A gear turns freely on an 8 mm shaft. This part couples the two, so that the gear can lift a robot's body, and lets go when pushed aside. Distances in mm from the end of the gear's journal.

- Journal: outside 12, bore 8.05; its end may be cut to match.
- A 3 mm cross pin in the shaft, 16 long, centred at 8.8, takes the torque: 2.5 N m peak.
- A crank with a 12.05 bore surrounds the journal and pushes the part away by 4.8. A spring, 10.5 outside, pushes it back.
- Seen from this part, the gear lifts by turning anticlockwise. When the gear turns back, the crank moves 9.25 mm per radian. The body's weight, which turns the gear back, must never be able to uncouple it this way.
- Without load it must part easily, with about 20 degrees of play.
- 5 a year.

Straight dogs would let go: the weight turns the gear back, the crank moves, and only friction resists. So the lifting flanks are hooked, undercut by 35 degrees. To ride out of them at a mean radius of 5, the sleeve must turn 9.25 x tan 35 / 5 = 1.3 radians forward relative to the gear for each radian that the gear turns back. The difference would raise the load, so the weight can't do it.

There are two dogs, 1.5 high and 80 degrees wide. With two like them on the journal, 20 degrees of play is left. They measure 11.8 mm across and enter the crank's bore; the 16 mm body behind them gives the crank a shoulder to push.

A slot 3.2 wide and 8.8 deep makes the other end a fork that slides on the cross pin. Its floor meets the pin after 5.1 mm, 0.3 more than the crank asks.

At 2.5 N m the flanks share 500 N on small faces, so the sleeve is turned and milled from 16MnCr5, then case-hardened.

The part in CadQuery (millimetres):

```python
"""Dog sleeve. z = 0 is at the tips of its dogs, and z runs toward the fork; the end of the gear's journal lies at z = 1.5."""

import math
import cadquery as cq

RUN = 0.05
EDGE = 0.3  # lead-in on turned edges and fitting holes
END_PLAY = 0.2


def polar(r, angle):
    return r * math.cos(math.radians(angle)), r * math.sin(math.radians(angle))


CROSS_D = 8
ROLLER_CLUTCH = (12, 18, 16)  # a roller clutch HF1216 that runs on the gear's journal; only its bore, the journal's outside, is used here
DOG_D, DOG_L, DOG_H, DOG_SPAN = 16, 11, 1.5, 80  # two dogs on the gear and two on the sleeve drive and hold both ways, with 20 degrees of play
DOG_HOOK, DOG_LAND = 35, 0.2  # their lifting flanks are undercut by this angle, below a land: to part them under load the crank would have to raise the body
DOG_LIP, DOG_ROOT = (height * math.tan(math.radians(DOG_HOOK)) for height in (DOG_H / 2 - DOG_LAND, -DOG_H / 2))  # from the radial line halfway up the flank
DOG_PIN, DOG_SLOT = (3, 16), 8.8  # the sleeve's fork slides on this pin

SLEEVE_BORE = CROSS_D + RUN
SLEEVE_L = DOG_H + DOG_L


def dog_flanks(z, way):
    """A plane at each hooked flank of dogs that end at height z: its x runs out along the flank, its y into the notch and its z out of the tips."""
    return [
        cq.Plane(origin=(0, 0, z), xDir=(*polar(1, turn + way * DOG_SPAN / 2), 0), normal=(0, 0, way))
        for turn in (0, 180)
    ]


def cut_dogs(body, z, way):
    """Takes all of a sleeve's end away but the two dogs, which lie about +X and -X. Seen from their tips, they are hooked anticlockwise."""
    for flank in dog_flanks(z, way):
        notch = (
            cq.Workplane(flank)
            .polyline([
                (-DOG_LIP / math.tan(math.radians(DOG_SPAN)), DOG_LIP),
                (DOG_D, DOG_LIP),
                polar(DOG_D, 180 - DOG_SPAN),
            ])
            .close()
            .extrude(-DOG_H)
        )
        undercut = (
            cq.Workplane(cq.Plane(origin=flank.origin, xDir=flank.yDir, normal=flank.xDir))
            .polyline([(DOG_LIP, -DOG_LAND), (DOG_ROOT, -DOG_H), (DOG_LIP, -DOG_H)])
            .close()
            .extrude(DOG_D)
        )
        body = body.cut(notch).cut(undercut)
    return body


tip_r, body_r, bore_r = (ROLLER_CLUTCH[0] - 0.2) / 2, DOG_D / 2, SLEEVE_BORE / 2

sleeve = (
    cq.Workplane("XZ")
    .polyline([
        (tip_r - EDGE, 0),
        (tip_r, EDGE),
        (tip_r, DOG_H),
        (body_r - EDGE, DOG_H),
        (body_r, DOG_H + EDGE),
        (body_r, SLEEVE_L - EDGE),
        (body_r - EDGE, SLEEVE_L),
        (bore_r + EDGE, SLEEVE_L),
        (bore_r, SLEEVE_L - EDGE),
        (bore_r, EDGE),
        (bore_r + EDGE, 0),
    ])
    .close()
    .revolve(360, (0, 0), (0, 1))
)
sleeve = cut_dogs(sleeve, 0, -1)

dog_slot = (
    cq.Workplane("XY", origin=(0, 0, SLEEVE_L - DOG_SLOT))
    .rect(DOG_PIN[0] + END_PLAY, DOG_D + DOG_PIN[0])
    .extrude(DOG_SLOT)
)
sleeve = sleeve.cut(dog_slot)

result = sleeve
```
